The upper body of a tablet turntable rides on two ball bearings pressed into a plastic chassis. Should the press fit relax, this part alone must keep the bearings seated. It then carries the body and a tablet, 11 N, with a tipping moment of 0.24 N m.

Datum: bearing axis, at the upper face of the top bearing.

- The outer ring is 32 mm outside, and its face is 28.2 mm inside. It stands 0.05 mm above the chassis face around it, and must be clamped down.
- A circlip on the fixed post, 27 mm across and 1.2 high, lies at the same level. The body turns round it.
- A tray lies 3.0 mm above the datum. Screw heads are 1.83 mm high.
- The chassis has a gear's slot from x = 22 outward, for y from -9.5 to 23.9. Keep clear of it.

Volume: 20,000 a year.

A flat plate does this job, so it is stamped from DC01 sheet in one stroke, tumbled and zinc-plated.

The bore has to lie between the circlip and the outer ring's edge. At 29.6 mm it clears the circlip by 1.3 mm all round and covers 1.2 mm of the ring. Because the ring stands 0.05 mm proud, the screws load the ring first and not the plastic.

Three 2.5 mm holes lie on a radius of 19.6 mm, outside the ring. Each screw carries 3.7 N of the weight, and the tipping moment adds up to 2 x 240 / (3 x 19.6) = 8.2 N to one of them. The most loaded screw thus carries about 12 N, which is still little for a 2.2 mm thread-forming screw in the chassis. They sit at 60, 180 and 300 degrees, so no lobe points at the gear's slot. Between the lobes the outline draws in and leaves a rim about 2.3 mm wide.

The sheet is 0.8 mm thick. With a screw head it builds 2.63 mm, which leaves 0.37 under the tray.

CAD program (OpenSCAD, mm):

```openscad
// Bearing retainer.

$fn = 192;
eps = 0.01;

CLEAR = 2.5;
SEAT_LIP = [29.6, 1.6];
RETAINER_T = 0.8;
RETAINER_SCREW_R = 19.6;
RETAINER_CORNERS = [[17.6, 15], [24.5, 4]];  // distance and radius, between the screws and at them

function polar(r, degrees) = r * [cos(degrees), sin(degrees)];

// Distance from the middle to the centre of the arc that rounds corner k.
function arc_distance(k) =
    let (
        corner = RETAINER_CORNERS[k % 2],
        next = RETAINER_CORNERS[(k + 1) % 2],
        half_angle = atan2(next[0] * sin(60), corner[0] - next[0] * cos(60))
    )
    corner[0] - corner[1] / sin(half_angle);

RETAINER_SCREWS = [for (angle = [60, 180, 300]) polar(RETAINER_SCREW_R, angle)];
RETAINER_HOLES = [[[0, 0], SEAT_LIP[0]], for (p = RETAINER_SCREWS) [p, CLEAR]];

module retainer_outline() {
    hull()
        for (k = [0:5])
            translate(polar(arc_distance(k), 60 * k))
                circle(r = RETAINER_CORNERS[k % 2][1]);
}

module retainer() {
    difference() {
        linear_extrude(RETAINER_T)
            retainer_outline();
        for (hole = RETAINER_HOLES)
            translate([hole[0][0], hole[0][1], -eps])
                cylinder(d = hole[1], h = RETAINER_T + 2 * eps);
    }
}

retainer();
```
